The electronics head of an outdoor gas meter swivels on top of a stem, and this piece is the pivot between them. Take the stem's upper end as zero: the stainless stem is 22 mm outside and 16 mm inside. The head's neck, 32 mm across, rests 17 mm higher. Its bore is 22 mm for the first 22 mm, then narrows to 19.2 mm, 34 mm deep in all. An M6 screw enters radially 11 mm above the neck's end, to lock the head or, half a turn back, to retain it. An O-ring 16 x 2 keeps water out. Four leads pass through and twist up to half the swivel each way. The head must turn at least 270° but never a full turn, and its stop takes 9 N·m. Resin in the stem's top needs backing against 16 bar. Yearly number: 3,000.

The pivot joins a stainless stem outdoors, so I turn it from 32 mm hexagon bar in 304; the flats give a spanner a hold. A socket 22.3 mm wide and 3 mm deep locates the stem for welding. Above it a cone closes from 16 to 7 mm and backs the resin. The leads twist in the 7 mm bore and leave over an R2 mouth that cannot cut them.

The 21.95 mm spigot has 0.05 mm of play in the neck. A track 6.3 mm wide lets the M6 screw run round but not climb out. A 4 mm hole in the track takes a stop pin, which leaves about 306° of swivel. At 9 N·m the pin sees about 900 N. Its hole ends 1 mm short of the lead bore, so the pin cannot reach the wires.

The spigot steps down to 19 mm for the O-ring, whose 16 mm groove in the 19.2 mm bore leaves 1.6 mm for a 2 mm cord. The ring sits above the screw, so water at the thread stays outside.

The part in OpenSCAD (millimetres):

```openscad
// Hex fitting. Heights count from the axis of the gas pipe below,
// so the stem's upper end is at z = 129.

$fn = 96;

DRILL_SLOPE = 31;
STEM_TOP = 129;
STEM_BORE = 16;
STEM_SOCKET = 3;
STEM_SOCKET_D = 22.3;
HEX_AF = 32;
HEX_TOP = 146;
HEX_H = 12;
HEX_CORNER_D = 38;
HEX_COLLAR_D = 28;
HEX_COLLAR_H = 2;
FITTING_BORE = 7;  // the leads twist in this bore as the head swivels
FITTING_MOUTH_R = 2;
SPIGOT_D = 21.95;
SPIGOT_L = 30;
SPIGOT_SEAT_L = 21;
TRACK_D = 18;  // groove in which the neck's set screw runs
TRACK_W = 6.3;
STOP_D = 4;  // pin in a flat-bottomed hole in the track
STOP_L = 6;
STOP_TOP = 10.5;
STOP_ANGLE = 210;
PILOT_D = 19;
GROOVE_Z = 24;  // groove for an O-ring 16 x 2
GROOVE_W = 2.65;
GROOVE_D = 16;
LUG_RISE = 11;

eps = 0.01;

foot = STEM_TOP - STEM_SOCKET;
corner = HEX_CORNER_D / 2;
tip = HEX_TOP + SPIGOT_L;
seat = SPIGOT_D / 2;
seat_end = HEX_TOP + SPIGOT_SEAT_L;
pilot = PILOT_D / 2;

function lean(length, angle) = length * tan(angle);

// Half a section of the room round the leads: the stem's bore, a cone,
// and the bore of the hex fitting with its rounded mouth.
module lead_duct(start, end) {
    wide = STEM_BORE / 2;
    bore = FITTING_BORE / 2;
    r = FITTING_MOUTH_R;
    polygon(concat(
        [[0, start], [wide, start], [wide, STEM_TOP],
         [bore, STEM_TOP + lean(wide - bore, DRILL_SLOPE)]],
        [for (a = [180:-5:90]) [bore + r + r * cos(a), end - r + r * sin(a)]],
        [[bore + r, end + eps], [0, end + eps]]
    ));
}

// Half a section of the fitting, as (radius, height).
module fitting_section() {
    difference() {
        polygon([
            [STEM_SOCKET_D / 2, foot],
            [HEX_COLLAR_D / 2, foot],
            [HEX_COLLAR_D / 2, foot + HEX_COLLAR_H],
            [corner, HEX_TOP - HEX_H],
            [corner, HEX_TOP - 2],
            [HEX_AF / 2 - 0.5, HEX_TOP],
            [seat, HEX_TOP],
            [seat, seat_end - 1],
            [pilot, seat_end],
            [pilot, tip - 2],
            [pilot - 0.7, tip],
            [0, tip],
            [0, STEM_TOP],
            [STEM_SOCKET_D / 2, STEM_TOP]
        ]);
        lead_duct(foot, tip);
        // track of the set screw
        translate([TRACK_D / 2, HEX_TOP + LUG_RISE - TRACK_W / 2])
            square([corner, TRACK_W]);
        // O-ring groove
        translate([GROOVE_D / 2, HEX_TOP + GROOVE_Z])
            square([corner, GROOVE_W]);
    }
}

module stop_hole() {
    rotate([0, 0, STOP_ANGLE])
        translate([STOP_TOP - STOP_L, 0, HEX_TOP + LUG_RISE])
            rotate([0, 90, 0])
                cylinder(d = STOP_D, h = STOP_L);
}

module fitting() {
    intersection() {
        difference() {
            rotate_extrude() fitting_section();
            stop_hole();
        }
        translate([0, 0, foot - 1])
            cylinder(r = HEX_AF / 2 / cos(30), h = tip - foot + 2, $fn = 6);
    }
}

fitting();
```
